In each bottom corner of a welded steel box, one of these holds the bottom cover's screw and backs up the rubber foot under the cover. Take the corner where the inner faces of end wall and side meet as datum: the M4 screw is 9 mm from the end wall and 25.8 mm from the side, and the 16 mm foot is centred 9.5 and 8.8 mm from them. If someone leans on one corner, its foot brings up about 160 N. A drive unit is lifted in past the lugs, so nothing may reach more than 20 mm from the end wall or 36 mm from the side. With four corners and 300 boxes, the yearly need is 1,200.

Two loads meet here: a screw's pull and a foot's push. A flat 2.5 mm DC01 rectangle of 18 x 34 mm covers both places. It is laser cut and needs no bend.

The long edge is welded to the end wall and the far end to the side. Held on two edges, the plate does not act as a long cantilever when the foot pushes up. It reaches 18 mm from the end wall and 34 mm from the side, 2 mm short of each limit, so it stays clear of the space the drive unit needs.

The 5.4 mm hole takes a self-clinching M4 nut, so the cover can be removed often without wearing a thread in thin sheet. The hole is centred across the 18 mm width and has no handed features, so the same piece fits all four corners.

The model, in FreeCAD:

```python
"""Cover lug. About its nut; its long edge is welded to an end wall and its far end to the shell"""

import FreeCAD as App
import Part
from FreeCAD import Vector

BOX_W = 120
SHEET, WALL = 1.2, 2.5  # the box's sides; its end walls and this lug
COVER_LUG_L, COVER_LUG_W = 18, 34  # one in each corner, over the cover's screw and the foot
COVER_SCREW_Y = 33
CLINCH_HOLE = 5.4  # for self-clinching M4 nuts
SIDE = BOX_W / 2
INSIDE = SIDE - SHEET

lug = Part.makeBox(
    COVER_LUG_L,
    COVER_LUG_W,
    WALL,
    Vector(-COVER_LUG_L / 2, INSIDE - COVER_SCREW_Y - COVER_LUG_W, 0),
)
lug = lug.cut(Part.makeCylinder(CLINCH_HOLE / 2, WALL))

result = lug
Part.show(result)
```
